Sixteen copper bars of 8 mm run through the rotor's four poles and damp its swings when the load changes. This part connects all of them at one end of the core.

From the rotor's axis, the bars lie at 148 mm, at 7 and 21 degrees to each side of every pole's middle. The core's centre is 140 mm square. Each pole is 100 mm wide up to 125 mm; its shoe, 172 mm wide, ends in an arc of 146 mm radius centred 12 mm out. The field coil is wound round pole and part together, so keep within this outline. Two 12 mm rods pass through each shoe, 30 mm from its middle and 131 mm out.

Core and part slide together onto a 100.09 mm shaft, over a key 28 mm wide that stands 56.4 mm from the axis. The core alone grips. Speed is 1,500 rpm. Make 600 a year.

The damper current needs a path of low resistance from pole to pole, so this is one piece of copper, laser-cut from 4 mm sheet. It repeats the core's outline, which gives the coil level sides to lie on.

A pole's four bars have 4 x 50 = 201 mm2. Their current can leave both ways round the shaft, where the copper is 35 mm wide at its narrowest: 2 x 35 x 4 = 280 mm2.

The bars' holes are 8.1 mm, which leaves a thin gap for silver brazing. The rods' holes are 12.1 mm. The bore is 101 mm, so the copper takes no part in the core's shrink fit, and its keyway clears the key's top by 0.7 mm as it slides past. The keyway is 29 mm wide, 0.5 mm clear of the key on each side. At 28 mm, like the key, it would have no play there, while the bars' holes alone let the part sit 0.05 mm off: it could catch on the key with the hot core half-way on.

Brazing softens copper, but the load is small: at the rim 8,900 x (157 x 0.158)² = 5.5 MPa.

The part in OpenSCAD (millimetres):

```openscad
// Damper plate.

$fn = 96;

CORE_BORE = 320;
AIR_GAP = 2;
POLE_W = 100;
POLE_ROOT = 70;
POLE_NECK = 125;
SHOE_W = 172;
SHOE_R = 146;
DAMPER_D = 8;
DAMPER_R = 148;
DAMPER_ANGLES = [-21, -7, 7, 21];
DAMPER_T = 4;
SUPPORT_D = 12;
SUPPORT_Y = 30;
CORE_SEAT = 100;
CORE_KEY = [28, 16, 200];
KEY_PLAY = 0.5;  // on each side of the key, which the plate only slides past

ROTOR_R = CORE_BORE / 2 - AIR_GAP;
eps = 0.01;

// Height of a key's middle: it stands two fifths of its height out of the shaft.
function key_z(seat, key) = seat / 2 - 0.1 * key[1];

function keyway_top(seat, key) = key_z(seat, key) + key[1] / 2 + 0.2;

// Copies of a section, evenly about its origin.
module around(count) {
    for (k = [0 : count - 1])
        rotate(360 * k / count) children();
}

module pole() {
    translate([0, -POLE_W / 2])
        square([POLE_NECK + eps, POLE_W]);
    intersection() {
        translate([ROTOR_R - SHOE_R, 0])
            circle(SHOE_R, $fn = 360);
        translate([POLE_NECK, -SHOE_W / 2])
            square([ROTOR_R, SHOE_W]);
    }
}

// Four salient poles round the shaft's seat; each face is graded, so that
// the gap doubles toward its tips and the field is near a sine.
module pole_section() {
    difference() {
        union() {
            square(2 * POLE_ROOT, center = true);
            around(4) pole();
        }
        around(4) {
            for (a = DAMPER_ANGLES)
                rotate(a) translate([DAMPER_R, 0])
                    circle(d = DAMPER_D + 0.1);
            for (s = [-1, 1])
                translate([POLE_NECK + SUPPORT_D / 2, s * SUPPORT_Y])
                    circle(d = SUPPORT_D + 0.1);
        }
    }
}

module keyway(seat, key) {
    translate([-key[0] / 2 - KEY_PLAY, 0])
        square([key[0] + 2 * KEY_PLAY, keyway_top(seat, key)]);
}

// Copper end lamination that shorts the damper bars.
module damper_plate() {
    rotate([90, 0, 90])
        linear_extrude(DAMPER_T)
            difference() {
                pole_section();
                circle(d = CORE_SEAT + 1, $fn = 240);
                keyway(CORE_SEAT + 1, CORE_KEY);
            }
}

damper_plate();
```
